A ladder rung ends in raw edges, welds and a moving pin, just where hands go. Cover that end. Datum: the rung's axis where it meets the side member's face, on the member's centreline.

The face is 26 mm wide. The rung stands 30 mm out from it, 31 mm high at the face and 20 mm at the nose. Grip ribs 0.6 mm high run along its top and underside. With a guide's collar it ends 9.5 mm outboard of datum. Weld beads of 4 mm leg run above and below it. A 14 mm steel pin leaves the end parallel to the rung, 13 mm out from the face; it slides and turns, and is already in place when the cap goes on from the front.

One 5 mm rivet with a 10.5 mm head, central in the nose, holds the cap and also the pin's guide, against a 41 N spring. Keep within 36 mm above and below datum, for fingers at a release above. We need 120,000 a year, for left and right ends. Outdoor use.

The cap is an injection-moulded shell in blue PA6, UV-stabilised for outdoor use, with 2.5 mm walls. Nylon creeps less than polypropylene under the rivet, which matters because the same rivet holds the pin's guide.

It slips on from the front, so the openings for the rung and the pin run out to the open back. The inboard wall has a wedge-shaped cut-out with 0.8 mm above and below the rung, which leaves 0.2 mm over its ribs, widened at 45 degrees near the face to straddle the weld beads. The outboard wall has a round-ended slot, 15.6 mm wide at its mouth, that passes over the pin and leaves it free to turn.

The cap bears on the rung's nose and stops 0.5 mm short of the side member, so the rivet clamps a firm stack. A recess 13 mm across and 1 mm deep takes the foot of the rivet's head, which is 1.6 mm high and stands 0.6 mm proud. The outside swells from 25 mm at the nose to about 64 mm along the member, with rounded edges.

It is symmetrical top to bottom, so half a turn makes a right cap a left one.

The part in FreeCAD (millimetres):

```python
"""Top rung cap. It covers the rung's end, and its inner wall straddles the welds.

The origin is the brief's datum: z points out from the side member's face (the flange), y up the member and x outboard.
"""

import FreeCAD as App
import Part
from FreeCAD import Vector
from math import radians, sin, tan

WALL, DRAFT = 2.5, 1  # of the mouldings
RIVET_PASS = 5.5
CHANNEL_W = 26
STEP_D = 30
STEP_H = 31
STEP_SLOPE = 10
CAP_H, CAP_HALF, CAP_RECESS = STEP_D + WALL, 32, 1
WELD, CAP_GAP = 4, 0.5  # leg of the fillets under the cap, which sits on the rung's nose and clears the flange
CAP_SIDE = [(CAP_H, 12.5, 5), (19, 17, 12), (8, CAP_HALF - 0.5, 3)]  # height over the flange, half length, radius
PIN_D = 14
PIN_AXIS = 13


def rounded(corners):
    """An outline through corners (x, y, radius)."""
    points = [Vector(0, y, x) for x, y, r in corners]
    arcs = []
    for i, (x, y, r) in enumerate(corners):
        p = points[i]
        a = (points[i - 1] - p).normalize()
        b = (points[(i + 1) % len(points)] - p).normalize()
        half = a.getAngle(b) / 2
        t = r / tan(half)
        middle = p + (a + b).normalize() * (r / sin(half) - r)
        arcs.append((p + a * t, middle, p + b * t))
    edges = []
    for i, (x, y, r) in enumerate(corners):
        edges.append(Part.LineSegment(arcs[i - 1][2], arcs[i][0]).toShape())
        if r:
            edges.append(Part.Arc(*arcs[i]).toShape())
    return Part.Face(Part.Wire(edges))


def wedge(width, height, slope, r):
    """A round-nosed trapezoid; x is the height over the flange."""
    nose = width / 2 - height * tan(radians(slope))
    return rounded([(0, -width / 2, 0), (height, -nose, r), (height, nose, r), (0, width / 2, 0)])


def cap_body(inset=0):
    """The rung cap's outside, or the room inside it; it stands over the flange."""
    side = [*CAP_SIDE, (-5, CAP_HALF + 0.3, 0)]
    outline = rounded(side + [(h, -z, r) for h, z, r in reversed(side)])
    if inset:
        outline = outline.makeOffset2D(-inset)
    foot = CHANNEL_W / 2 - inset
    head = foot - 2 * CAP_H * tan(radians(DRAFT))
    y, z = -2 * CAP_HALF, CAP_GAP + 2 * CAP_H
    section = Part.makePolygon([
        Vector(-foot, y, CAP_GAP),
        Vector(foot, y, CAP_GAP),
        Vector(head, y, z),
        Vector(-head, y, z),
        Vector(-foot, y, CAP_GAP),
    ])
    sides = Part.Face(section).extrude(Vector(0, 4 * CAP_HALF, 0))
    outline.translate(Vector(-CHANNEL_W, 0, 0))
    body = outline.extrude(Vector(2 * CHANNEL_W, 0, 0)).common(sides)
    if not inset:
        rim = [e for e in body.Edges if e.BoundBox.XLength < 2 and e.CenterOfMass.z > 1]
        body = body.makeFillet(1.5, rim)
        body = body.cut(Part.makeCylinder(6.5, CAP_RECESS, Vector(0, 0, CAP_H - CAP_RECESS)))
    return body


inboard = Vector(-CHANNEL_W, 0, 0)
outboard = Vector(CHANNEL_W, 0, 0)

cap = cap_body().cut(cap_body(WALL))
cap = cap.cut(wedge(STEP_H + 1.6, STEP_D, STEP_SLOPE, 3).extrude(inboard))
cap = cap.cut(wedge(STEP_H + 2 * WELD + 3, WELD + 3, 45, 0).extrude(inboard))
cap = cap.cut(wedge(PIN_D + 1.6, PIN_AXIS + PIN_D / 2 + 0.4, DRAFT, PIN_D / 2).extrude(outboard))
cap = cap.cut(Part.makeCylinder(RIVET_PASS / 2, WALL + 1, Vector(0, 0, CAP_H - WALL - 1)))

result = cap.removeSplitter()
Part.show(result)
```
